This cross member carries the end of a pedal trainer that is farther from the user, and holds a plastic foot at each end. Positions are from its middle.

1. It lies in a part-round steel seat of 30 mm radius, 190 mm long, on the side toward the user.
2. Two horizontal M8 bolts pass through it and the seat at ±81 mm.
3. Each foot slides 35 mm over an end and grips a 60 mm round. A 3.9 mm tapping screw enters from below, 12 mm from the end.
4. Each foot reaches 75 mm beyond the member's end; its floor pads stand 10 mm beyond that end. The pads must be at least 450 mm apart, and the whole no wider than 700 mm.
5. Up to 300 N rises through one foot.
6. Indoors, on floors that are mopped.
7. 4,000 a year.

The pads and the overall width allow a length between 430 and 550 mm. I take 480 mm, which puts the pads 500 mm apart and the feet 630 mm over all.

The seat and the feet both want a 60 mm round, so a sawn S235 tube fits without machining. From the bolt to the pads is 169 mm: 300 N × 169 mm = 51 N m. A 1.5 mm wall has a section modulus of 3,930 mm³, so the stress is 13 MPa, and nothing asks for a thicker wall.

The 9 mm bolt holes go straight through from side to side. That puts them at mid-height, where vertical bending stresses the wall least. A 3.2 mm hole underneath, 12 mm from each end, lets the foot's screw form its own thread.

All holes are drilled in one jig, and powder coat protects the steel from wet floors.

CAD program (build123d, mm):

```python
"""Far tube, from its middle: Z runs along it, Y is up and X points toward the user."""

import math
from build123d import *

TUBE_WALL = 1.5
NEAR_L = 340
FAR_D = 60
FAR_L = 480
CAP_SCREW_HOLE, CAP_SCREW_IN = 3.2, 20
BASE_BOLT_Y = 81
M8_CLEAR = 9
WEDGE_SCREW_IN = 12
COLUMN_D = 60
LOW = (Align.CENTER, Align.CENTER, Align.MIN)


def sin(degrees):
    return math.sin(math.radians(degrees))


def cos(degrees):
    return math.cos(math.radians(degrees))


def polar(radius, degrees):
    return radius * cos(degrees), radius * sin(degrees)


def tube(d, start, end, wall=TUBE_WALL):
    with BuildPart() as pipe:
        with BuildSketch(Plane.XY.offset(start)):
            Circle(d / 2)
            Circle(d / 2 - wall, mode=Mode.SUBTRACT)
        extrude(amount=end - start)
    return pipe.part


BASE_BOLT_HOLES = [(z, turn, M8_CLEAR) for z in (-BASE_BOLT_Y, BASE_BOLT_Y) for turn in (0, 180)]
NEAR_HOLES, FAR_HOLES = (BASE_BOLT_HOLES + [(way * z, 270, CAP_SCREW_HOLE) for way in (-1, 1)] for z in (NEAR_L / 2 - CAP_SCREW_IN, FAR_L / 2 - WEDGE_SCREW_IN))
blank = tube(FAR_D, -FAR_L / 2, FAR_L / 2)
holes = FAR_HOLES

with BuildPart() as piece:
    add(blank)
    for z, turn, d in holes:
        with Locations(Plane((0, 0, z), z_dir=(*polar(1, turn), 0))):
            Cylinder(d / 2, COLUMN_D, align=LOW, mode=Mode.SUBTRACT)

result = piece.part
```
